- The foot of a robot arm: it joins the first joint to the shoulder. Datum: the mounting face and the arm's axis.
- Shoulder plate: spigot 75.9 mm across and 3 mm high, five M5 threads on a 110 mm circle with one at (0, 55), a 4 mm dowel 5 mm high at (0, −55).
- Joint, put in from above: an 84 mm housing whose shoulder rests at z = 98. Below it a 68 mm register runs down to z = 69, and electronics 56 mm across to z = 39. Eight M3 screws on a 77 mm circle, the first 22.5° from +x, reach 6 mm past the shoulder.
- A 93 mm band on the joint begins at z = 119; the outside should continue it.
- Two M12 sockets, 22 mm apart at z = 28, face −x. Their plate is 42 × 30 mm, with M2.5 screws at ±17 and ±11.5.
- Load: 82 N m in any direction.
- Ten a year.

Spigot, register and band all share one axis, so the pedestal is turned from 6061 tube. The body is 93 mm outside, in line with the band, and stops 0.6 mm short of it. A 76 mm bore takes the spigot and leaves room for electronics and wires. The 8.5 mm wall sees about 2 MPa from 82 N m.

At z = 98 a 12 mm deep ledge carries the joint. Its 68 mm bore centres the register, and it is deep enough for the eight M3 threads. Above it the bore opens to 84.4 mm, so only the register locates. The foot is 126 mm across and 8 mm thick, which leaves the M5 heads clear of the body.

Sockets need a flat face, so the mill cuts one at x = −41. It leaves 3 mm of wall at its thinnest, with 12 mm holes for the sockets.

The model, in CadQuery:

```python
"""Pedestal."""

import math
import cadquery as cq


def ring_of(diameter, count, start=0):
    """Points on a bolt circle."""
    return [(diameter / 2 * math.cos(a), diameter / 2 * math.sin(a)) for a in (math.radians(start + 360 * k / count) for k in range(count))]


def corners(x, y):
    return [(-x, -y), (x, -y), (x, y), (-x, y)]


BASE_HEIGHT = 267
FACE = -110  # the first joint's output face, along its axis from the origin of the link that it turns
SEAM = 0.6
LARGE_D = 93
BAND = (-38, -SEAM)
CLEAR = {2.5: 2.9, 3: 3.4, 4: 4.5, 5: 5.5, 6: 6.6, 8: 9}  # ISO 273 clearance holes
PLAY = 0.04
FLANGE_THICK = 7

# the large joint
OD, MOTOR_D, TIE_PCD, TIE_SCREWS = 84, 68, 77, 8
RACE_WIDE, CUP_LONG, SPLINE_WIDE = 10, 21.5, 7.5
RACE_BACK = -FLANGE_THICK - RACE_WIDE
CUP_FACE = RACE_BACK - 3.5
SPLINE_SEAT = CUP_FACE - CUP_LONG
SPLINE_BACK = SPLINE_SEAT - SPLINE_WIDE
TIES = ring_of(TIE_PCD, TIE_SCREWS, 180 / TIE_SCREWS)

FOOT_D, FOOT_THICK, FOOT_HOLES = 126, 8, ring_of(110, 5, 90)
PEDESTAL_BORE, PEDESTAL_LEDGE, PANEL_X, PANEL_Z, PANEL_HIGH, PLUG_PITCH = 76, 12, -41, 28, 32, 22
PLUG_PLATE_SCREWS = corners(17, 11.5)
FOOT_PIN = (0, -55)
PIN_D = 4


def half_section(*outline):
    """The points of a turned piece's profile from its corners (diameter, z) or (diameter, z, chamfer)."""
    given, points = [cq.Vector(p[0] / 2, p[1]) for p in outline], []
    for k, corner in enumerate(outline):
        neighbours = (given[k - 1], given[(k + 1) % len(given)])
        points += [given[k] + (n - given[k]).normalized() * corner[2] for n in neighbours] if len(corner) > 2 else [given[k]]
    return [(p.x, p.y) for p in points]


face = BASE_HEIGHT + FACE
top, seat = face + BAND[0] - SEAM, face + SPLINE_BACK - 9.5

pedestal = (
    cq.Workplane("XZ")
    .polyline(half_section(
        (PEDESTAL_BORE, 0, 0.5), (FOOT_D, 0, 0.5), (FOOT_D, FOOT_THICK, 1), (LARGE_D, FOOT_THICK),
        (LARGE_D, top, 0.5), (OD + 0.4, top, 0.5), (OD + 0.4, seat),
        (MOTOR_D, seat, 0.5), (MOTOR_D, seat - PEDESTAL_LEDGE), (PEDESTAL_BORE, seat - PEDESTAL_LEDGE),
    ))
    .close()
    .revolve(360, (0, 0, 0), (0, 1, 0))
)

pedestal = (
    pedestal
    .copyWorkplane(cq.Workplane("XY", origin=(0, 0, FOOT_THICK)))
    .pushPoints(FOOT_HOLES)
    .hole(CLEAR[5], FOOT_THICK)
    .copyWorkplane(cq.Workplane("XY", origin=(0, 0, seat)))
    .pushPoints(TIES)
    .hole(3, PEDESTAL_LEDGE - 1.5)
)

# flat for the plugs
flat = (
    cq.Workplane("XY")
    .box(LARGE_D + PANEL_X, LARGE_D, PANEL_HIGH, centered=(False, True, True))
    .translate((-LARGE_D, 0, PANEL_Z))
)
panel = cq.Workplane("ZY", origin=(PANEL_X, 0, PANEL_Z))
pedestal = (
    pedestal
    .cut(flat)
    .copyWorkplane(panel)
    .pushPoints([(0, -PLUG_PITCH / 2), (0, PLUG_PITCH / 2)])
    .hole(12, 12)
    .copyWorkplane(panel)
    .pushPoints([(z, y) for y, z in PLUG_PLATE_SCREWS])
    .hole(2.5, 10)
)

pin_hole = cq.Workplane("XY").pushPoints([FOOT_PIN]).circle((PIN_D + PLAY) / 2).extrude(5.5)
pedestal = pedestal.cut(pin_hole)

result = pedestal
```
